This is the front half of the housing for a mower's stereo camera and headlamp. Axes from the middle of the front edge of the housing's floor: x across, y up, z along the view, mm. The view dips 13 degrees below level, and the housing with it.

- Rear shell: 112 wide and 63 high, narrowing to 92 below y 22. It meets this part on a plane that crosses the floor at z −51 and leans forward 15 degrees, with a foam seal in a 1 mm seam.
- Camera: on a metal bracket whose front face is at z −36. Lens barrels, 16 across, at ±30/42, end at z 0.5. Two 2.9 screws at ±45.5/42 must hold front, bracket and rear shell together.
- A flat clear window, square to the view, goes before the lenses.
- Lamp board, 83 × 14, centred at 0/12, with a lens over it and screws at ±36/12. The lens's rim and the screws' heads are bedded in sealant.

It faces rain, low sun and wet branches. Volume: 30,000 a year.

Rain on the window would blind the camera, so the front face leans forward with the seam, by 15 degrees. Its top then overhangs its foot by 63 × tan 15° = 17 mm along the view. With the view's dip that makes 17 × cos 13° + 63 × sin 13° = 31 mm, measured level, like eaves. The window itself sits back in a recess that is square to the view, so both lenses look straight through it.

- The recess is 103 × 32 mm with its floor at z 1.5. Two 18 mm holes let the barrels come within 1 mm of the window.
- Two hollow posts run back to z −36 and press the bracket against the rear shell. One pair of screws thus clamps everything and squeezes the seal.
- The posts open into the window's recess. Once the window is bonded in, it covers the screws and keeps water out of their wells.
- The lamp has its own recess below, 84 × 15 mm, with two screw bosses and an opening behind the board.

It is moulded in ASA, which withstands sun, with walls of about 2.5 mm.

The model, in build123d:

```python
"""Pod front."""

from math import atan2, cos, radians, tan
from build123d import *

ADD = Mode.ADD
CUT = Mode.SUBTRACT
SIDES = (-1, 1)  # right, left


def oblong(x0, x1, y0, y1, radius=0):
    return [(x1, y1, radius), (x0, y1, radius), (x0, y0, radius), (x1, y0, radius)]


WALL = 2.5
DRAFT = 1
SMALL_BOSS, SMALL_PILOT, SMALL_CLEAR = 6, 2.3, 3.3  # for thread-forming screws of 2.9
POD_SHEAR = 15
POD_SEAM = -51
POD_SECTION = [(46, 0, 3), (46, 22, 1), (56, 22, 7), (56, 63, 9), (-56, 63, 9), (-56, 22, 7), (-46, 22, 1), (-46, 0, 3)]
LENS_Y, BASELINE, LAMP_Y, LAMP_SCREWS = 42, 60, 12, (-36, 36)
POD_SCREWS = (-45.5, 45.5)
BRACKET_Z = -36
POD_SCREW_SEAT = 1.7


def contour(corners, z=0, inset=0):
    """A closed line at height z through corners (x, y) or (x, y, radius), moved inward by inset."""
    points = [Vector(c[0], c[1], z) for c in corners]
    hand = 1 if sum(a.cross(b).Z for a, b in zip(points, points[1:] + points[:1])) > 0 else -1
    turns = []
    for k, point in enumerate(points):
        arrive, leave = (point - points[k - 1]).normalized(), (points[(k + 1) % len(points)] - point).normalized()
        bend = atan2(arrive.cross(leave).Z, arrive.dot(leave))
        point += Vector(0, 0, hand).cross(arrive + leave) * (inset / (1 + cos(bend)))
        radius = corners[k][2] if len(corners[k]) > 2 else 0
        radius = radius and max(radius - inset * hand * (1 if bend > 0 else -1), 0.5)
        reach = radius * tan(abs(bend) / 2)
        turns.append((point - arrive * reach, point + (leave - arrive).normalized() * radius * (1 / cos(bend / 2) - 1) if radius else None, point + leave * reach))
    edges = []
    for turn, following in zip(turns, turns[1:] + turns[:1]):
        if turn[1] is not None:
            edges.append(Edge.make_three_point_arc(*turn))
        edges.append(Edge.make_line(turn[2], following[0]))
    return Wire(edges)


class Lofted(BasePartObject):
    """A solid through closed lines."""

    def __init__(self, lines, smooth=False, mode=ADD):
        super().__init__(Solid.make_loft(lines, ruled=not smooth), mode=mode)


class Drafted(Lofted):
    """A plan raised through levels (height, inset)."""

    def __init__(self, corners, *levels, plane=Plane.XY, mode=ADD):
        super().__init__([plane * contour(corners, z, inset) for z, inset in levels], mode=mode)


class Turned(BasePartObject):
    """A section (r, z) or (r, z, radius) revolved about z."""

    def __init__(self, section, mode=ADD):
        super().__init__(Solid.revolve(Face(Plane.XZ * contour(section)), 360, Axis.Z), mode=mode)


class Post(Turned):
    """A boss, or with CUT a cored hole: d across at its tip, wider toward its root."""

    def __init__(self, d, tip, root, draft=DRAFT, mode=ADD):
        super().__init__([(0, tip), (d / 2, tip), (d / 2 + abs(root - tip) * tan(radians(draft)), root), (0, root)], mode=mode)


class Bore(Post):
    """A parallel hole or seat."""

    def __init__(self, d, start, end):
        super().__init__(d, start, end, draft=0, mode=CUT)


class Pilot(Turned):
    """The cored hole for a thread-forming screw, with a lead-in at its mouth."""

    def __init__(self, d, floor, mouth):
        way, lean = (1 if mouth > floor else -1), abs(mouth - floor) * tan(radians(0.55)) / 2
        super().__init__([(0, floor), (d / 2 - lean, floor), (d / 2 + lean, mouth - way * 0.5), (d / 2 + lean + 0.4, mouth), (0, mouth)], mode=CUT)


def pod_line(depth, inset):
    """The pod's section on the leaning plane that meets its floor at depth."""
    return Pos(0, 0, depth) * Rot(X=POD_SHEAR) * contour(POD_SEAM_LINE, 0, inset)


POD_SEAM_LINE = [(x, y / cos(radians(POD_SHEAR)), r) for x, y, r in POD_SECTION]
POD_WINDOW = oblong(-51.5, 51.5, 26.5, 58.5, 5)
LAMP = oblong(-42, 42, 4.5, 19.5, 2)
WINDOW_Z, LAMP_Z = 1.5, -4

wall_z = WINDOW_Z - WALL
with BuildPart() as room:
    Lofted([pod_line(POD_SEAM - 1, WALL - 0.3), pod_line(0, WALL + 0.7)])
    Drafted(oblong(-70, 70, 23, 70), (wall_z, 0), (30, 0), mode=CUT)
    Drafted(oblong(-70, 70, -10, 23.2), (LAMP_Z - WALL, 0.2), (30, -0.4), mode=CUT)
    Drafted(oblong(-43, 43, 21.6, 24.4), (LAMP_Z - 4, 0), (3.4, 0.3))
with BuildPart() as shell:
    Lofted([pod_line(POD_SEAM + 0.5, 0), pod_line(0, 0.9)])
    add(room.part, mode=CUT)
    Drafted(POD_WINDOW, (WINDOW_Z, 0), (20, -0.6), mode=CUT)
    Drafted(LAMP, (LAMP_Z, 0), (10, -0.3), mode=CUT)
    with Locations(*[(x, LENS_Y) for x in POD_SCREWS]):
        Post(9.6, BRACKET_Z, wall_z + 0.5, draft=0.6)
        Post(6, BRACKET_Z + POD_SCREW_SEAT, WINDOW_Z + 1, draft=0.6, mode=CUT)
        Bore(SMALL_CLEAR, BRACKET_Z - 1, BRACKET_Z + 4)
    with Locations(*[(side * BASELINE / 2, LENS_Y) for side in SIDES]):
        Bore(18, wall_z - 1, WINDOW_Z + 1)
    with Locations(*[(x, LAMP_Y) for x in LAMP_SCREWS]):
        Post(SMALL_BOSS, LAMP_Z - 11, LAMP_Z - 1)
        Pilot(SMALL_PILOT, LAMP_Z - 9.5, LAMP_Z)
    with Locations((0, LAMP_Y)):
        Drafted(oblong(-28, 28, -5, 5, 2), (LAMP_Z - 4, 0), (LAMP_Z + 1, 0.1), mode=CUT)

result = shell.part
```
